- Closes the dirt bin of a robot vacuum and carries its handle. The owner opens it by hand every day or two.
- Datum: floor under the robot's centre, front at -y.
- Bin rim at z 64, wall 2 mm: 142 mm wide from y -16 to 62, with a nose 74 mm wide to y -50.
- On each side of the bin, at y 24, is a ledge 10 mm wide. Its underside is at z 48 and stands out to x ±72.1.
- Handle: a bail with 3 mm pins on the axis y 18, z 68.8, entering from x ±33.3 inward. It folds flat to front and rear; in front its bar lies at y -16 to -9, and a finger must get under it.
- Room: up to z 72.8; beside the ledges out to x ±77.5, down to z 40.
- Four studs under the robot's lid, 3 mm thick, come down to z 66 at x ±27, y -37 and at x ±51, y 46. They press on the cover to hold the bin on its gaskets, so it must be flat there, with its top at z 66.
- Load: 0.28 kg lifted by the handle; 800 Pa of suction inside.
- 50,000 a year.

The cover should come off with two fingers and yet carry the bin. I mould it in clear ABS, which shows the dirt and is springy enough for latches in one piece with the 2 mm plate.

Each latch is a loop that hangs down the side and hooks its lower bar under the ledge, so the weight only pulls it straight. It overlaps the ledge by 0.75 mm. The two strips of the loop, together 9.4 mm wide and about 1.5 mm thick, let go at 3 x 2300 x 2.6 x 0.75 / 16³ = 3.3 N, with a strain under 1 %. Below, the bar flares into a lip for the finger.

A rim laps 4 mm into the bin with 0.2 mm of play. Suction presses the cover down with about 11 N, so it needs no seal of its own. Two ears take the handle's pins, four small posts support it when folded, and a dip 6 mm deep under the bar makes room for the finger.

CAD program (CadQuery, mm):

```python
"""Bin cover."""

import math
import cadquery as cq

DRAFT = 1
WALL = 2
COVE = 0.5  # radius of a corner between walls, as a share of the wall
DECK_Z = 72
FLOOR_Z = 11
FLOOR_T = 2.8
INSIDE_Z = FLOOR_Z + FLOOR_T
BIN_X, BIN_Y, BIN_Z, BIN_LEAN = 71, (-16, 58), 64, 5  # the rear wall leans, so that it wedges on its gasket
BIN_NOSE_X = 37
BIN_NOSE_Y = -50
BIN_R = 4
BIN_BACK = BIN_Y[1] + (BIN_Z - INSIDE_Z) * math.tan(math.radians(BIN_LEAN))
COVER_Z = BIN_Z + WALL
LATCH_Y = 24
LATCH_W = 20
LATCH_T = (1.65, 1.3)
LATCH_Z = 48
LATCH_LIP = 4
LEDGE_W = 10
HANDLE_X = 33.3
HANDLE_Y = 18
HANDLE_Z = COVER_Z + 2.8
HANDLE_L = 34
HANDLE_T = 3
HANDLE_LEG = 5
EAR_T, EAR_R, DIP_X, DIP_Y, DIP_H = 3, 3, 14, (-34, 2), 6  # its ears, and the dip for the finger that raises it


def oblong(x0, x1, y0, y1, r=0):
    outline = cq.Sketch().push([((x0 + x1) / 2, (y0 + y1) / 2)]).rect(x1 - x0, y1 - y0).reset()
    return outline.vertices().fillet(r) if r else outline


def pad(outline, z0, z1, draft=DRAFT, r=0):
    """Extrudes an outline from z0 up or down to z1; it narrows on the way by the draft, and its edge at z1 is rounded by r."""
    prism = cq.Workplane("XY").placeSketch(outline).extrude(abs(z1 - z0), taper=draft)
    if r:
        prism = prism.faces(">Z").edges().fillet(r)
    return (prism if z1 > z0 else prism.mirror("XY")).translate((0, 0, z0))


def bin_outline(grow=0):
    nose_x, x = BIN_NOSE_X + grow, BIN_X + grow
    half = [(nose_x, BIN_NOSE_Y - grow), (nose_x, BIN_Y[0] - grow), (x, BIN_Y[0] - grow), (x, BIN_BACK + grow)]
    points = [*half, *[(-x, y) for x, y in half[::-1]]]
    return cq.Sketch().polygon([*points, points[0]]).vertices().fillet(BIN_R)


def behind_bin(out):
    """All that lies behind the bin's leaning rear wall, moved out by so much."""
    lean = math.radians(BIN_LEAN)
    wall = cq.Plane(origin=(0, BIN_BACK, BIN_Z), xDir=(1, 0, 0), normal=(0, math.cos(lean), -math.sin(lean)))
    return cq.Workplane(wall).workplane(offset=out).rect(300, 200).extrude(100)


def latch_face():
    """The inner face of the left latch, as (x, z): it hangs beside the wall, and flares into a lip for the finger."""
    x, knee = BIN_X + 0.35, LATCH_Z - 3
    return [(BIN_X + 0.15, BIN_Z), (x, knee), (x + LATCH_LIP, knee - LATCH_LIP)]


def finger_dip(grow):
    return pad(
        oblong(-DIP_X - grow, DIP_X + grow, DIP_Y[0] - grow, DIP_Y[1] + grow, 8 + grow),
        COVER_Z,
        COVER_Z - DIP_H - grow / 1.15,
        30,
        COVE * WALL + grow / 1.15,
    )


plug, (root, knee, tip) = 4, latch_face()
outside = [
    (tip[0] + 0.9, tip[1] + 0.9),
    (knee[0] + LATCH_T[1], knee[1] + 0.5),
    (root[0] + LATCH_T[0], BIN_Z),
    (root[0] + LATCH_T[0] - 0.8, COVER_Z),
]

# it laps into the bin's mouth, and the suction draws the cover onto the rim
inset = WALL + 0.2
nose = pad(
    oblong(inset - BIN_NOSE_X, BIN_NOSE_X - inset, BIN_NOSE_Y + inset, 0, BIN_R), BIN_Z, BIN_Z - plug
)
lip = (
    pad(oblong(inset - BIN_X, BIN_X - inset, BIN_Y[0] + inset, BIN_BACK + 1), BIN_Z, BIN_Z - plug)
    .cut(behind_bin(-inset))
    .edges()
    .filter(lambda edge: edge.BoundingBox().zlen > 1)
    .fillet(BIN_R)
    .union(nose)
    .edges(
        cq.selectors.BoxSelector(
            (-BIN_NOSE_X, BIN_Y[0] + inset - 1, BIN_Z - plug + 1),
            (BIN_NOSE_X, BIN_Y[0] + inset + 1, BIN_Z - 1),
        )
    )
    .fillet(BIN_R)
    .cut(pad(bin_outline(-WALL - 1.9), BIN_Z - plug, BIN_Z))
)

latch_sides = oblong(
    BIN_X - LATCH_W / 2, BIN_X + LATCH_W / 2, LATCH_Y - LATCH_W / 2, LATCH_Y + LATCH_W / 2
)
ledge_w = LEDGE_W + 0.6
ledge_window = oblong(
    BIN_X - LATCH_LIP, BIN_X + LATCH_LIP, LATCH_Y - ledge_w / 2, LATCH_Y + ledge_w / 2
)
latch = (
    cq.Workplane("XZ", origin=(0, LATCH_Y, 0))
    .polyline([(BIN_X - 1, COVER_Z), (BIN_X - 1, BIN_Z), root, knee, tip, *outside])
    .close()
    .extrude(LATCH_W / 2, both=True)
    .intersect(pad(latch_sides, COVER_Z, tip[1]))
    .cut(pad(ledge_window, LATCH_Z - 0.15, BIN_Z, 0))
)

ear = (
    cq.Workplane("YZ", origin=(0, HANDLE_Y, HANDLE_Z))
    .moveTo(-EAR_R - 1, COVER_Z - HANDLE_Z)
    .lineTo(EAR_R + 1, COVER_Z - HANDLE_Z)
    .lineTo(EAR_R, 0)
    .threePointArc((0, EAR_R), (-EAR_R, 0))
    .close()
    .moveTo(0, 0)
    .circle((HANDLE_T + 0.3) / 2)
    .extrude(HANDLE_X)
    .intersect(pad(oblong(HANDLE_X - EAR_T - 0.3, HANDLE_X - 0.2, 0, 2 * HANDLE_Y), COVER_Z, DECK_Z))
)

# the handle lies on these
posts = (
    cq.Workplane("XY", origin=(0, HANDLE_Y, COVER_Z))
    .rarray(2 * HANDLE_X + HANDLE_LEG, HANDLE_L, 2, 2)
    .circle(3 / 2)
    .extrude(HANDLE_Z - HANDLE_T / 2 - COVER_Z, taper=10)
)

cover = (
    pad(bin_outline(), BIN_Z, COVER_Z, 0)
    .union(finger_dip(1.15 * WALL))
    .edges(
        cq.selectors.BoxSelector(
            (-DIP_X - 5, DIP_Y[0] - 5, BIN_Z - 0.1), (DIP_X + 5, DIP_Y[1] + 5, BIN_Z + 0.1)
        )
    )
    .fillet(COVE * WALL)
    .cut(finger_dip(0))
    .union(lip)
)
for part in (latch, ear):
    cover = cover.union(part).union(part.mirror("YZ"))

result = cover.union(posts)
```
